One fixed contact serves two positions of a rotary blade switch in SF6. Closed, it carries 630 A to the cable; earthed, it passes cable-side faults. Either way it may see 25 kA for 2 s, and it stands at up to 185 kV.

Datum: the middle of its seat on a 30 mm round conductor, which has an M8 thread and two dowel holes 8.5 mm either side along the shaft. The M8 screw's head bears on a spring washer, 18 mm wide and 2 mm thick. The shaft's axis is 117 mm above. Two blades, 35 mm wide, pinch a thickness of 32 mm with 122 N each. Closed, they stand upright and grip 98 mm from the shaft. Earthed, they have turned 120°; their other end then comes down on this contact, 78 mm to the back and 72 mm above the datum.

An arc cap with an M24 x 1 spigot, 8 mm long, joins 19 mm in front and 19 mm up. The matching earth contact reaches full thickness about 16 mm before the blades' resting middle; the two must not be climbed together. The tank's wall is 120 mm from the shaft. Make 1,800 a year.

Two gripping places on one seat suggest a head with a raised arm. Forged in one piece of copper, they need no joint between them.

Head and knob are 34 mm rounds, milled to lands 32 mm apart, so live metal stays rounded between and behind the blades. The arm is 20 mm in diameter: 25,000 / 314 = 80 A/mm², which warms it by about 77 K in 2 s from a start at 40 °C, as its resistance rises with the heat.

The knob has a 15° lead-in and a nose of 15 mm radius. It reaches full thickness about 12 mm before the blades' resting middle, 4 mm later than the earth contact, so the blades climb one at a time.

The heel is 28 mm in diameter. The M8 screw's head sits in a well, 18.5 mm wide with a 3 mm rim radius, which keeps it out of the field; 12 mm of copper remains under it. Two reamed holes hold press-fitted 4 mm dowels, which keep the arm in the blades' plane. The front is threaded M24 x 1 for the cap, and the whole is silver plated.

CAD program (CadQuery, mm):

```python
"""Lower contact."""

from math import cos, radians, sin, sqrt, tan
import cadquery as cq

STEP = 60  # degrees from closed to open, and from open to earthed
UPPER_SEAT_H, LOWER_SEAT_H = 117, -117
HEAD_D, CONTACT_T = 34, 32  # heads and knobs are rounds along the blades' path; across their two lands
TRACK_R, KNOB_R = 98, 90  # of the heads and of the earthing knobs, from the shaft's axis
HEAD_Z = UPPER_SEAT_H - TRACK_R
HEAD_BACK, HEAD_FRONT = 5, 19  # from the middle of the blades to the centre of the round end, and to the arc cap
HEAD_TAPER, HEEL_D, HEEL_BLEND = 4.5, 28, 1.5
CONTACT_GRIP = 12
SCREW_WELL_D, SCREW_WELL_EDGE = 18.5, 3  # keeps the screw's head out of the field
KEY_PIN_D = 4
KEY_PIN_X = 8.5
KEY_PIN_DEPTH = 8
ARM_D = 20
ARM_BLEND = 2
KNOB_FRONTS = (8, 12)  # where the lower and the earth knob begin to taper: the blades climb one knob at a time
KNOB_LEAD, KNOB_NOSE = 15, 15  # degrees of the lead-in; radius of the nose, which takes the arc of a make onto earth
ARC_THREAD = 24
ARC_PITCH = 1
ARC_TAP = 9
ARC_DRILLED = 11
CLEAR = {4: 4.5, 6: 6.6, 8: 9}
DRILL_POINT = 118  # degrees
DOWEL_PRESS = 0.02  # a dowel reamer's undersize


def drill_tip(d):
    return d / 2 / tan(radians(DRILL_POINT / 2))


def ball_end():
    """The start of a round's half section: the quarter arc of its ball end, about the origin."""
    r = HEAD_D / 2
    return (
        cq.Workplane("XZ")
        .moveTo(0, -r)
        .threePointArc((r * sin(radians(45)), -r * cos(radians(45))), (r, 0))
    )


def head_round():
    """A head's round along z: its ball end lies about z = 0, and its front tapers to the arc cap."""
    r, front = HEAD_D / 2, HEAD_BACK + HEAD_FRONT
    return (
        ball_end()
        .lineTo(r, front - HEAD_TAPER)
        .lineTo(r - HEAD_TAPER * tan(radians(KNOB_LEAD)), front)
        .lineTo(0, front)
        .close()
        .revolve(360, (0, 0), (0, 1))
    )


def knob(front):
    """An earthing knob: a head that runs out in a lead-in and a round nose."""
    a, length = radians(KNOB_LEAD), HEAD_BACK + front
    taper = (HEAD_D / 2 - KNOB_NOSE * cos(a)) / tan(a)
    centre = length + taper - KNOB_NOSE * sin(a)
    middle = radians((KNOB_LEAD + 90) / 2)
    return (
        ball_end()
        .lineTo(HEAD_D / 2, length)
        .lineTo(KNOB_NOSE * cos(a), length + taper)
        .threePointArc(
            (KNOB_NOSE * cos(middle), centre + KNOB_NOSE * sin(middle)),
            (0, centre + KNOB_NOSE),
        )
        .close()
        .revolve(360, (0, 0), (0, 1))
    )


def placed(piece, location):
    return cq.Workplane(obj=piece.val().moved(location))


def contact_head():
    """The round that the closed blades pinch, on a heel that ends at z = 0. Its front faces +y."""
    head_at = cq.Location(cq.Plane((0, -HEAD_BACK, HEAD_Z), (-1, 0, 0), (0, 1, 0)))
    heel = cq.Workplane("XY").circle(HEEL_D / 2).extrude(HEAD_Z)
    reach = HEEL_D / 2 + 1
    return (
        placed(head_round(), head_at)
        .union(heel)
        .edges(cq.selectors.BoxSelector((-reach, -reach, 1), (reach, reach, HEAD_Z - 1), boundingbox=True))
        .fillet(HEEL_BLEND)
    )


def lower_forging():
    """The head, and a straight arm from it to the ball end of the knob."""
    # The knob's ball end is where the blades' upper end stands when earthed. Its z faces the coming blades.
    knob_at = cq.Location((0, 0, -LOWER_SEAT_H), (1, 0, 0), 2 * STEP) * cq.Location(
        cq.Plane((0, -HEAD_BACK, KNOB_R), (1, 0, 0), (0, 1, 0))
    )
    start = cq.Vector(0, -HEAD_BACK, HEAD_Z)
    end = cq.Vector(*knob_at.toTuple()[0])
    run = end - start
    axis = run.normalized()
    ball_exit = sqrt((HEAD_D / 2) ** 2 - (ARM_D / 2) ** 2)  # from a ball's centre to where the arm leaves it

    arm = (
        cq.Workplane(cq.Plane(start, run.cross(cq.Vector(1, 0, 0)), run))
        .circle(ARM_D / 2)
        .extrude(run.Length)
    )
    arm = (
        arm.union(placed(knob(KNOB_FRONTS[0]), knob_at))
        .edges()
        .filter(lambda e: abs((end - e.Center()).dot(axis) - ball_exit) < 0.01)
        .fillet(ARM_BLEND)
    )
    return (
        arm.union(contact_head())
        .edges()
        .filter(lambda e: abs((e.Center() - start).dot(axis) - ball_exit) < 0.01)
        .fillet(ARM_BLEND)
    )


def seat_holes():
    """For a contact's screw and dowels."""
    r = (KEY_PIN_D - DOWEL_PRESS) / 2
    dowel = (
        cq.Workplane("XZ")
        .polyline([(0, 0), (r, 0), (r, KEY_PIN_DEPTH), (0, KEY_PIN_DEPTH + drill_tip(2 * r))])
        .close()
        .revolve(360, (0, 0), (0, 1))
    )
    return (
        cq.Workplane("XY")
        .circle(CLEAR[8] / 2)
        .extrude(HEAD_Z)
        .union(dowel.translate((-KEY_PIN_X, 0, 0)))
        .union(dowel.translate((KEY_PIN_X, 0, 0)))
    )


def make_lower_contact():
    """A head for the closed blades, and a raised knob for the earthed ones. Its seat is z = 0."""
    well = (
        cq.Workplane(cq.Plane((0, 0, CONTACT_GRIP), (0, 1, 0), (0, 0, 1)))
        .circle(SCREW_WELL_D / 2)
        .extrude(HEAD_D)
    )
    reach = SCREW_WELL_D / 2 + 0.2
    rim = cq.selectors.BoxSelector(
        (-reach, -reach, HEAD_Z), (reach, reach, HEAD_Z + HEAD_D / 2 + 1), boundingbox=True
    )
    part = lower_forging().cut(well).edges(rim).fillet(SCREW_WELL_EDGE)

    # for the arc cap
    part = part.copyWorkplane(cq.Workplane("ZX", origin=(0, HEAD_FRONT, HEAD_Z))).cboreHole(
        ARC_THREAD - ARC_PITCH, ARC_THREAD, ARC_TAP, ARC_DRILLED
    )

    # the mill takes both sides down to the lands
    lands = cq.Workplane("XY").box(CONTACT_T, 4 * TRACK_R, 4 * TRACK_R)
    return part.intersect(lands).cut(seat_holes())


result = make_lower_contact()
```
